- First gear of a toy car's gearbox, on the shaft of a small DC motor: 10,000 rpm, 2.8 mN m when stalled.
- Datum: the motor's mounting face; outward is positive.
- Shaft: 1.5 mm thick with a knurled end, out to 5.4 mm. The motor's bearing boss, 4 mm wide, ends at 1.2 mm.
- It drives a 25-tooth wheel of module 0.5, 20° pressure angle and profile shift −0.25, at a centre distance of 9.25 mm. The wheel lies from 3.1 to 4.6 mm and may float out by 0.3.
- A bearing boss of the case, 7 mm wide, stands 6.96 mm beside the shaft's axis and begins at 5.8 mm. The case's wall is at 6.7 mm.
- It must sit at the right depth without a gauge, and stay there in a warm, greased gearbox.
- 100,000 a year.

The centre distance fixes the teeth: 2 × 9.25 / 0.5 − 25 = 12. Twelve teeth would be undercut, so the profile is shifted by +0.25. That reduces the undercut, and cancels the wheel's shift, so the distance stays standard.

The teeth run from 2.3 to 5.1 mm, which covers the wheel even when it floats. They have to end before 5.8 mm: at 7.25 mm over the tips they would strike the case's boss there.

For depth, the bore is blind. A cap closes it, and the pinion is pressed on until the shaft bottoms. The cap is only 3.4 mm wide, so it passes beside the boss, and it ends at 6.2 mm, before the wall.

The bore is 0.04 mm smaller than the shaft, and the knurl bites into it. A chamfer starts the press.

Acetal runs quietly and wears little at this speed, and injection moulding makes teeth, bore and cap at once. The gate lies on the cap, away from the teeth.

The model, in OpenSCAD:

```openscad
// Motor pinion. It is pressed on until the shaft bottoms in its cap.
//
// z = 0 is the inner face of the teeth, 2.3 mm out from the motor's mounting face; +z points outward.
// MOTOR_FACE_X, MOTOR_PINION_X and the cap's outer face count from the car's middle.

$fn = 96;

END_PLAY = 0.1;  // the lead-in's cone narrows to this much under the shaft's radius, so that it meets the bore
PRESSURE_ANGLE = 20;
EASE = 0.3;  // lead-in of the bore
MOTOR_SHAFT = [1.5, 5.4];
MOTOR_FACE_X = 7.9;
MODULE = 0.5;
BACKLASH = 0.12;
SHIFT = 0.25;
MOTOR_TEETH = 12;
MOTOR_PINION_X = [10.2, 13];
PINION_CAP = [3.4, 14.1];  // size and outer face: the shaft's end bottoms in it
PRESS = 0.04;

eps = 0.01;
arc_steps = 10;

function polar(r, turn) = r * [cos(turn), sin(turn)];

function involute(angle) = tan(angle) - angle * PI / 180;

// Centre of the circle through three points.
function arc_centre(a, b, c) =
    let (u = b - a, v = c - a)
    a + [v.y * (u * u) - u.y * (v * v), u.x * (v * v) - v.x * (u * u)] / (2 * cross(u, v));

// Arc of less than half a turn from a through b to c, without its last point.
function arc(a, b, c) =
    let (
        centre = arc_centre(a, b, c),
        from = a - centre,
        to = c - centre,
        sweep = atan2(cross(from, to), from * to)
    )
    [for (i = [0 : arc_steps - 1])
        let (t = sweep * i / arc_steps)
        centre + [from.x * cos(t) - from.y * sin(t), from.x * sin(t) + from.y * cos(t)]];

// The chamfer at the mouth of a bore that opens downward at z = 0.
module lead_in(diameter) {
    translate([0, 0, -eps])
        cylinder(h = EASE + END_PLAY + eps, r1 = diameter / 2 + EASE + eps, r2 = diameter / 2 - END_PLAY);
}

// Outline of an involute spur gear, with a tooth on +x.
module teeth(mod, count, backlash, shift = 0, addendum = 1) {
    pitch_r = mod * count / 2;
    base_r = pitch_r * cos(PRESSURE_ANGLE);
    tip_r = pitch_r + mod * (addendum + shift);
    root_r = pitch_r - mod * (1.25 - shift);
    thickness = mod * (PI / 2 + 2 * shift * tan(PRESSURE_ANGLE)) - backlash / 2;
    foot_r = max(base_r, root_r);
    middle_r = 0.6 * foot_r + 0.4 * tip_r;
    pitch = 360 / count;

    function point(tooth, flank, r) =
        let (
            slope = acos(min(base_r / r, 1)),
            half = thickness / 2 / pitch_r + involute(PRESSURE_ANGLE) - involute(slope)
        )
        polar(r, pitch * tooth + flank * half * 180 / PI);

    polygon([for (k = [0 : count - 1]) each concat(
        foot_r > root_r ? [point(k, -1, root_r)] : [],
        arc(point(k, -1, foot_r), point(k, -1, middle_r), point(k, -1, tip_r)),
        arc(point(k, -1, tip_r), polar(tip_r, pitch * k), point(k, 1, tip_r)),
        arc(point(k, 1, tip_r), point(k, 1, middle_r), point(k, 1, foot_r)),
        foot_r > root_r ? [point(k, 1, foot_r)] : [],
        arc(point(k, 1, root_r), polar(root_r, pitch * (k + 0.5)), point(k + 1, -1, root_r))
    )]);
}

module fine_teeth(count, shift) {
    teeth(MODULE, count, BACKLASH, shift);
}

module pinion() {
    inner = MOTOR_PINION_X[0];
    outer = MOTOR_PINION_X[1];
    difference() {
        union() {
            linear_extrude(outer - inner)
                fine_teeth(MOTOR_TEETH, SHIFT);
            cylinder(h = PINION_CAP[1] - inner, d = PINION_CAP[0]);
        }
        translate([0, 0, -eps])
            cylinder(h = MOTOR_FACE_X + MOTOR_SHAFT[1] - inner + eps, d = MOTOR_SHAFT[0] - PRESS);
        lead_in(MOTOR_SHAFT[0]);
    }
}

pinion();
```
